- Centres the rotor of a drone motor and clamps the propeller.
- Heights are from the motor's mounting face, z up.
- Bearings: two, bore 4 mm, between z = 2.5 and 11.5. Inner rings are 5.6 mm across; nothing else on the bearing may be touched.
- Below the bearings: a 0.3 mm shim and an O-ring that needs 0.8 mm of height, held by a washer and an M2.5 x 5 screw in the shaft's end.
- Rotor: two wheels with 5 mm bores, stacked from z = 13.5 to 17.5, pressed on from above.
- Propeller: sits at z = 17.5, M5 bore, hub at least 4 mm thick, held by an M5 lock nut 7 mm high.
- Loads: 17 N upward plus the nut's tension; up to 41,000 rpm. The propeller's torque passes through the wheels.
- Low mass is wanted; used outdoors.
- 1,600 a year.

Everything here is round and must run true, so the shaft is turned from 42CrMo4, ground on its fits and nickel plated against damp.

From the bottom, a 3.99 mm journal slides through both bearings. A 5.6 mm shoulder then meets the upper inner ring and nothing else. Above it a flange, 7.5 mm across and 1 mm thick, stops the wheels at z = 13.5. When the nut is tightened, propeller and wheels are clamped against this flange, so the press fit doesn't have to carry the nut's tension. The seat is 5.03 mm in 5 mm bores.

The stud stands 14 mm above the propeller's seat. Its upper 10.5 mm are threaded M5, so the nut can run down to a 4 mm hub.

A 2.5 mm bore lightens the stud and ends level with the seat, leaving the pressed part solid. The foot ends at z = 1.4, which gives the O-ring its room, and is tapped M2.5 for 5.5 mm.

The model, in FreeCAD:

```python
"""Shaft."""

import FreeCAD as App
import Part
from FreeCAD import Vector

SEAT_Z = 17.5
SHAFT_TOP = 31.5
SPIDER_FLOOR = 13.5
BEARING_W = 4
INNER_RING_D = 5.6
BEARING_Z = 2.5
RIB_W = 1
UPPER_BEARING_Z = BEARING_Z + BEARING_W + RIB_W
TUBE_TOP = UPPER_BEARING_Z + BEARING_W
SHAFT_D, SHAFT_PRESS_D, JOURNAL_D = 5, 5.03, 3.99      # standard M5 propeller shaft
SHAFT_STOP_D, SHAFT_STOP_T = 7.5, 1         # the lower wheel, the spider, is pressed down to it
SHIM_T = 0.3
O_RING_ROOM = 0.8
SHAFT_FOOT = BEARING_Z - SHIM_T - O_RING_ROOM
SHAFT_BORE = 2.5
SHAFT_BORE_DEPTH = 14
KEEPER_THREAD, KEEPER_DRILL, KEEPER_DRILL_D = 5.5, 7, 2.05      # M2.5
LEAD_IN = 0.3


def turned(profile):
    """Revolves an (r, z) profile about z."""
    points = [Vector(r, 0, z) for r, z in profile]
    section = Part.Face(Part.makePolygon(points + points[:1]))
    return section.revolve(Vector(0, 0, 0), Vector(0, 0, 1), 360)


journal, seat, stud = JOURNAL_D / 2, SHAFT_PRESS_D / 2, SHAFT_D / 2
shaft = turned([(0, SHAFT_FOOT), (journal - 0.2, SHAFT_FOOT), (journal, SHAFT_FOOT + 0.2), (journal, TUBE_TOP), (INNER_RING_D / 2, TUBE_TOP), (INNER_RING_D / 2, SPIDER_FLOOR - SHAFT_STOP_T),
                (SHAFT_STOP_D / 2, SPIDER_FLOOR - SHAFT_STOP_T), (SHAFT_STOP_D / 2, SPIDER_FLOOR), (seat, SPIDER_FLOOR), (seat, SEAT_Z), (stud, SEAT_Z + LEAD_IN), (stud, SHAFT_TOP - 0.5), (stud - 0.5, SHAFT_TOP), (0, SHAFT_TOP)])
shaft = shaft.cut(Part.makeCylinder(SHAFT_BORE / 2, SHAFT_BORE_DEPTH, Vector(0, 0, SHAFT_TOP - SHAFT_BORE_DEPTH)))
shaft = shaft.cut(Part.makeCylinder(1.25, KEEPER_THREAD, Vector(0, 0, SHAFT_FOOT)))
shaft = shaft.cut(Part.makeCylinder(KEEPER_DRILL_D / 2, KEEPER_DRILL, Vector(0, 0, SHAFT_FOOT)))

result = shaft.removeSplitter()
Part.show(result)
```
